An outdoor 35 kV fuse stands on two insulators that spread from one small base on a cross-arm. This part carries both insulator feet. Heights are from the cross-arm face.

- The insulator axes cross 41 mm up, on the middle line, and lean 45° to either side. Each foot seats 68 mm along its axis from the crossing.
- Each foot is a 96 mm round flange with four M10 bolts on a 76 mm circle, at 45° to the slope.
- Each foot must be able to shift 7 mm up the slope and 3 mm down it, to set the span.
- A floor plate 168 wide, 128 deep and 6 thick lies on the cross-arm and joins this part along its two short edges.
- Worst load: a blow of about 115 Nm at one foot.
- Spanners must reach the nuts. Rain and salt for decades.
- 3,000 a year.

Two seats at 90° to each other and two edges to join to the floor suggest one folded sheet: a roof with short upright legs. I cut it by laser from 8 mm S235, bend it three times and hot-dip it after welding.

The legs stand outside the 168 mm floor, so the roof is 184 wide. The apex comes at 41 + 68/cos 45° = 137 mm, before rounding. The depth matches the floor's 128.

Each M10 bolt gets a slot 11 wide and 21 long, set 2 mm uphill of the bolt circle, which gives the 7 and 3 mm of shift. Across two slots 106 mm of width is left. At 8 mm thick that sees 115,000 / (106 × 8² / 6) = 102 MPa, well under 235.

The inner bend radius is 10, or 1.25 times the thickness, and the slots stay on the flats. The ends are open, so a spanner gets in and zinc and rain run out.

CAD program (CadQuery, mm):

```python
"""Base roof."""

from math import cos, radians, sin, tan
import cadquery as cq

BASE_W = 184
BASE_D = 128
ROOF_T = 8
ROOF_R = 10
LEAN, CROSS_Z, SEAT = 45, 41, 68  # the insulators' axes cross at CROSS_Z; the seats lie SEAT along them
APEX_Z = CROSS_Z + SEAT / cos(radians(LEAN))
M10_HOLE = 11
SET_UP, SET_DOWN = 7, 3  # each foot's shift up and down the slope, to set the span
FOOT_PCD = 76


def gable(width, apex_z, radius):
    """A solid gable over the full depth, with its eaves and ridge rounded."""
    eave_z = apex_z - width / 2 * tan(radians(LEAN))
    return (
        cq.Workplane("XZ", origin=(0, BASE_D / 2, 0))
        .polyline([(width / 2, 0), (width / 2, eave_z), (0, apex_z), (-width / 2, eave_z), (-width / 2, 0)])
        .close()
        .extrude(BASE_D)
        .edges("|Y and (not <Z)")
        .fillet(radius)
    )


roof = gable(BASE_W, APEX_Z, ROOF_R + ROOF_T).cut(
    gable(BASE_W - 2 * ROOF_T, APEX_Z - ROOF_T / cos(radians(LEAN)), ROOF_R)
)

lean_sin, lean_cos = sin(radians(LEAN)), cos(radians(LEAN))
seat = cq.Plane(
    origin=(SEAT * lean_sin, 0, CROSS_Z + SEAT * lean_cos),
    xDir=(lean_cos, 0, -lean_sin),
    normal=(lean_sin, 0, lean_cos),
)
foot_pitch = FOOT_PCD * cos(radians(45))
slots = (
    cq.Workplane(seat)
    .center((SET_DOWN - SET_UP) / 2, 0)
    .rarray(foot_pitch, foot_pitch, 2, 2)
    .slot2D(SET_UP + SET_DOWN + M10_HOLE, M10_HOLE)
    .extrude(-ROOF_T)
)

result = roof.cut(slots).cut(slots.mirror("YZ"))
```
